- Sets where a small slide table stops as it retracts.
- Datum: the stud's front end, y = 0, with y rearwards (mm).
- It screws through a bracket with an M5 × 0.8 thread, which at the normal setting spans y = −0.7 to 4.3. A 3 mm lock nut follows behind.
- From there it moves 4.7 forwards and 0.3 back, turned from behind while the nut is loose.
- The front end carries a soft tip: head 3.8 across and 2.2 long, stem 2.25 across and 2.5 long, ending in a barb 2.6 across and 1 long, which tapers to 1.8 at its end.
- The table strikes the tip with 130 N. The tip must not creep into the stud or fall out.
- The slide's body lies 3.0 below the axis.
- Room behind: to y = 18.
- 2,000 a year.

Screwed fully forwards, the nut's rear face comes to y = 12. A length of 14.3 mm leaves 2.3 mm standing out there. The stud is threaded all along and has no head, so it clears the body by 0.5 mm as it moves over it. It turns by a broached socket for a 2.5 mm key.

The tip's hole is 2 mm across, 0.25 mm under the stem for grip, with a flat floor 2.5 mm down, exactly the stem's length. Stem and shoulder therefore both bear, and 130 N spreads over 10.1 mm², about 13 MPa. At the bottom the hole widens to 2.7 mm, where the barb springs out and holds. The 0.5 mm end chamfer leaves a 4 mm face, enough for the 3.8 mm head.

Free-cutting steel suits a part that is all thread, small bores and broaching. It is turned from bar and nickel plated against rust.

The model, in CadQuery:

```python
"""Adjuster stud. M5 all along; z = 0 is the end that takes the tip."""

import math
import cadquery as cq

edge_break = 0.2
M5 = 5
drill_point = 140
ream_room = 0.6
socket_af = {2: 2.05, 2.5: 2.55}  # for ISO 2936 keys: the middle of the ISO 4762 socket, 0.02 to 0.08 over the key
socket_pilot_d = {2: 2.1, 2.5: 2.6}
adjuster_l, stud_chamfer, stud_key, stud_socket_l = 16.5, 0.5, 2.5, 2.5
tip_l = 2.2
tip_stem_d = 2
tip_stem_l = 2.5
tip_lead = 0.1
barb_groove_d, barb_groove_w = 2.7, 1.1
barb_land = tip_stem_l - barb_groove_w
stud_l = adjuster_l - tip_l


def point_l(d):
    return d / 2 / math.tan(math.radians(drill_point / 2))


def drilled_hole(d, z, depth, mouth):
    """Along the z axis, down from the face at z, with a 90 degree chamfer at the mouth."""
    return (
        cq.Workplane("XZ")
        .polyline([
            (0, z),
            (d / 2 + mouth, z),
            (d / 2, z - mouth),
            (d / 2, z - depth),
            (0, z - depth - point_l(d)),
        ])
        .close()
        .revolve(360, (0, 0, 0), (0, 1, 0))
    )


def hex_socket(across_flats, z, depth):
    """Along the z axis, from the face at z; a positive depth goes up."""
    across_corners = across_flats / math.cos(math.radians(30))
    return (
        cq.Workplane("XY", origin=(0, 0, z))
        .polygon(6, across_corners)
        .extrude(depth)
    )


tip_bore = (
    cq.Workplane("XZ")
    .polyline([
        (0, 0),
        (tip_stem_d / 2 + tip_lead, 0),
        (tip_stem_d / 2, tip_lead),
        (tip_stem_d / 2, barb_land),
        (barb_groove_d / 2, barb_land),
        (barb_groove_d / 2, tip_stem_l),
        (0, tip_stem_l),
    ])
    .close()
    .revolve(360, (0, 0, 0), (0, 1, 0))
)

stud = (
    cq.Workplane("XY")
    .circle(M5 / 2)
    .extrude(stud_l)
    .faces("|Z")
    .edges()
    .chamfer(stud_chamfer)
    .cut(tip_bore)
    .cut(drilled_hole(socket_pilot_d[stud_key], stud_l, stud_socket_l + ream_room, edge_break))
    .cut(hex_socket(socket_af[stud_key], stud_l, -stud_socket_l))
)

result = stud
```
